The load deck of a 500 kg carrier rests on the frame through eight of these, and lifts off for service.

- Datum: top of a frame member, a 40 x 40 x 3 steel tube with a 16.5 mm hole through both walls.
- Above stands a deck boss of 34 mm diameter. Its underside is 10 mm over the datum, with a socket 26 mm wide and 9 mm deep, chamfered 1 mm at its mouth, that must find its place as the deck is lowered.
- At four posts an M8 x 35 screw comes down through the boss, its head seated 40 mm over the datum.
- With the deck off, M8 eye bolts (20 mm collar, 13 mm thread) on those four lift the vehicle, about 130 kg.
- Worst load: 4.9 kN down on one post.
- Coated with the frame; 1600 a year, all alike.

All its features are round and on one axis, so I turn it from S235 bar, which also welds well. A 16 mm shank, 40 mm long, passes through the tube. The collar above it covers the upper hole, so the post is welded round the collar on the top wall and round the shank's end in the bottom wall, and can't tip on one thin wall.

The 34 mm collar is 10 mm high and carries the boss. Its contact ring of about 240 mm² sees 4900 / 240 = 20 MPa. Above it a 24 mm pilot, 8 mm high, enters the socket with 1 mm to spare all round and on top, so the collar and not the pilot takes the load. A 1.5 mm chamfer leads the deck on and still leaves a 21 mm flat for the eye bolt's collar.

The M8 thread runs 19 mm deep from the top. The deck screw reaches 13 mm into it.

The model, in build123d:

```python
"""Deck post."""

from build123d import *

UP = (Align.CENTER, Align.CENTER, Align.MIN)
DOWN = (Align.CENTER, Align.CENTER, Align.MAX)
CORE = {4: 3.3, 5: 4.2, 6: 5, 8: 6.8, 10: 8.5, 12: 10.2}  # tap drills
LEAD_IN = 0.5
TOP_Z = 238
DECK_GAP = 2  # over the shell, which carries no load
DECK_T = 5
DECK_Z = TOP_Z + DECK_GAP - DECK_T
BOSS_H = 30
BOSS_SOCKET = 26
BOSS_SOCKET_H = 9
TUBE = 40
LADDER_Z = 155
LADDER_TOP = LADDER_Z + TUBE
POST_D = 34
POST_SHANK = 16
POST_PILOT, POST_PILOT_H, POST_LEAD, POST_TAP, POST_DRILL = BOSS_SOCKET - 2, BOSS_SOCKET_H - 1, 1.5, 19, 24  # the pilot's top seats an eye bolt DIN 580 M8
STRINGER_H = DECK_Z - LADDER_TOP
POST_H = STRINGER_H - BOSS_H


def rims(part, diameter, *heights):
    """The circular edges of one diameter round the z axis, at the given heights."""
    circles = part.edges().filter_by(GeomType.CIRCLE)
    return [e for e in circles if abs(2 * e.radius - diameter) < 0.001 and any((e.arc_center - Vector(0, 0, z)).length < 0.001 for z in heights)]


# Its collar is welded to the top wall of the cross member, and its shank to the bottom wall; with the deck off, four M8 eye bolts on the corner posts lift the vehicle.
top = POST_H + POST_PILOT_H
with BuildPart() as post:
    Cylinder(POST_D / 2, POST_H, align=UP)
    Cylinder(POST_PILOT / 2, top, align=UP)
    Cylinder(POST_SHANK / 2, TUBE, align=DOWN)
    with Locations((0, 0, top)):
        CounterBoreHole(CORE[8] / 2, 8 / 2, POST_TAP, POST_DRILL)
    chamfer(rims(post, POST_PILOT, top), POST_LEAD)
    chamfer(rims(post, POST_D, POST_H) + rims(post, POST_SHANK, -TUBE), LEAD_IN)

result = post.part
```
